- Supports a loop clamp that holds a cable harness on the axis of a turning robot joint, so that the cable twists there and doesn't swing.
- Foot: two M5 threads, 16 mm apart, in a machined face square to the joint's axis.
- Clamp: one M6 screw, on a seat parallel to the joint's axis. The seat lies 83 mm from the line of the foot screws, toward the axis, and the clamp's screw is 86 mm above the foot's face. The clamp's band is 15 mm wide.
- The back of the seat can't be reached with a spanner once the stay is in place.
- Load: the harness's weight and its resistance to twist, reversing for years.
- Inside a dry housing or in the open cell.
- Three places in each robot, 9,000 a year.

Light load, a fixed offset and 9,000 pieces a year point to bent sheet. I use 3.04 mm DC01 in a strip 30 mm wide, laser cut and zinc plated.

The seat must stand at right angles to the foot, 83 mm across and 86 mm up. Two bends of 45° do this with a straight sloping leg of 90.5 mm between them. A square step over the same offset would need more sheet and a longer, softer path. Both bends have the same angle and a 3 mm radius, so one tool setting makes them.

The foot is 22 mm deep and has two 5.5 mm holes, which keep the stay from turning as the harness twists. The upper leg is 28 mm long. Its 8.7 mm hole takes a pressed-in M6 nut, so the clamp can be screwed down from the front alone.

The model, in CadQuery:

```python
"""Clip stay."""

import math
import cadquery as cq

CLEAR = {3: 3.4, 4: 4.5, 5: 5.5, 6: 6.6, 8: 9, 10: 11, 12: 13.5, 16: 18}
CLINCH = {5: (6.4, 8.7, 2), 6: (8.7, 11, 4)}  # self-clinching nuts: shank, body, height

BEND_R = 3
t = 3.04
width = 30
slope, upright = 90.5, 28  # flat lengths of the two legs

outer_r = BEND_R + t
s = math.sin(math.radians(45))
c = 1 - s


def make_clip_stay():
    # side profile of the bent sheet, along its lower side and back along its upper side
    body = (
        cq.Workplane("XZ")
        .moveTo(92, 0)
        .lineTo(70, 0)
        .tangentArcPoint((-outer_r * s, outer_r * c))
        .line(-slope * s, slope * s)
        .tangentArcPoint((-outer_r * c, outer_r * s))
        .line(0, upright)
        .line(t, 0)
        .line(0, -upright)
        .tangentArcPoint((BEND_R * c, -BEND_R * s))
        .line(slope * s, -slope * s)
        .tangentArcPoint((BEND_R * s, -BEND_R * c))
        .lineTo(92, t)
        .close()
        .extrude(width / 2, both=True)
    )

    # screw holes in the base
    base_holes = (
        cq.Workplane("XY")
        .pushPoints([(83, -8), (83, 8)])
        .circle(CLEAR[5] / 2)
        .extrude(t)
    )

    # clinch nut hole in the upright leg, 16 above its bend
    nut_hole = (
        cq.Workplane("YZ", origin=(0, 0, outer_r + slope * s + 16))
        .circle(CLINCH[6][0] / 2)
        .extrude(2 * t, both=True)
    )
    return body.cut(base_holes).cut(nut_hole)


result = make_clip_stay()
```
